- Passes the drive of a robot's last axis sideways across its wrist, through an intermediate gear.
- Shaft: 12 mm (m5), with a key 4 mm wide that stands 1.5 mm out of it.
- Partner: a gear 16 mm wide on a parallel shaft 57 mm away, ratio 1:1.
- Torque 14 N m at the peak, both ways, at up to 5,700 rpm, in oil.
- Room along the shaft: 22 mm from the shim that the gear rests on, a 1 mm circlip included.
- It must not creep or rattle on its shaft.
- Two in each robot: 4,000 a year.

A ratio of 1:1 at 57 mm makes the pitch circle 57 mm: module 1.5 with 38 teeth.

The key decides the width, not the teeth. At 14 N m it presses with about 2,100 N on a flank only 1.5 mm high. Over 18 mm that is close to 80 MPa, so the gear is 18 mm wide, with the keyway running right through. The teeth then have an easy life: 500 N on the partner's 16 mm of width gives some 55 MPa at the root.

The teeth run fast and in both directions, so they are hobbed in 16MnCr5 and case hardened. The bore is ground to K6 after hardening, which makes it tight on the m5 shaft, and the gear can't fret when the drive reverses. Each tooth is cut 0.1 mm thin for backlash. The body is a plain disc without a hub, which leaves room for the circlip.

The model, in CadQuery:

```python
"""Transfer gear."""

import math
import cadquery as cq


def polar(radius, angle):
    return radius * math.cos(math.radians(angle)), radius * math.sin(math.radians(angle))


def flank(module, teeth, backlash):
    """(radius, half the tooth's angle) along an involute flank of 20 degrees, from root to tip."""
    pitch, pressure = module * teeth / 2, math.radians(20)
    base, root, tip = pitch * math.cos(pressure), pitch - 1.25 * module, pitch + module
    half = (math.pi * module / 2 - backlash) / (2 * pitch) + math.tan(pressure) - pressure
    low = max(base, root)
    rolls = [(r, math.acos(min(base / r, 1))) for r in (root, low, (3 * low + 2 * tip) / 5, tip)]
    return [(r, math.degrees(half - math.tan(a) + a)) for r, a in rolls]


module, teeth, backlash = 1.5, 38, 0.1
front, back = 14, 32
wide = back - front
tip = module * (teeth + 2)
bore = 12
lead = 0.5
key_wide, key_high, key_sunk = 4, 4, 2.5  # DIN 6885 B: width, height, depth in the shaft
keyway_top = bore / 2 - key_sunk + key_high + 0.3

# every sharp edge chamfered
blank = (
    cq.Workplane("XY")
    .circle(tip / 2)
    .circle(bore / 2)
    .extrude(wide)
    .faces("|Z")
    .edges()
    .chamfer(lead)
)

# the tooth gaps
side = flank(module, teeth, backlash)
left = [polar(r, a) for r, a in side]
right = [polar(r, 360 / teeth - a) for r, a in side]
slot = (
    cq.Workplane("XY")
    .moveTo(*left[1])
    .lineTo(*left[0])
    .lineTo(*right[0])
    .lineTo(*right[1])
    .threePointArc(right[2], right[3])
    .lineTo(*polar(tip / 2 + module, 180 / teeth))
    .lineTo(*left[3])
    .threePointArc(left[2], left[1])
    .close()
    .extrude(wide)
    .val()
)
gaps = cq.Workplane("XY").polarArray(0, 0, 360, teeth).eachpoint(lambda loc: slot.moved(loc))

keyway = cq.Workplane("XY").box(keyway_top, key_wide, wide, centered=(False, True, False))

result = blank.cut(gaps).cut(keyway)
```
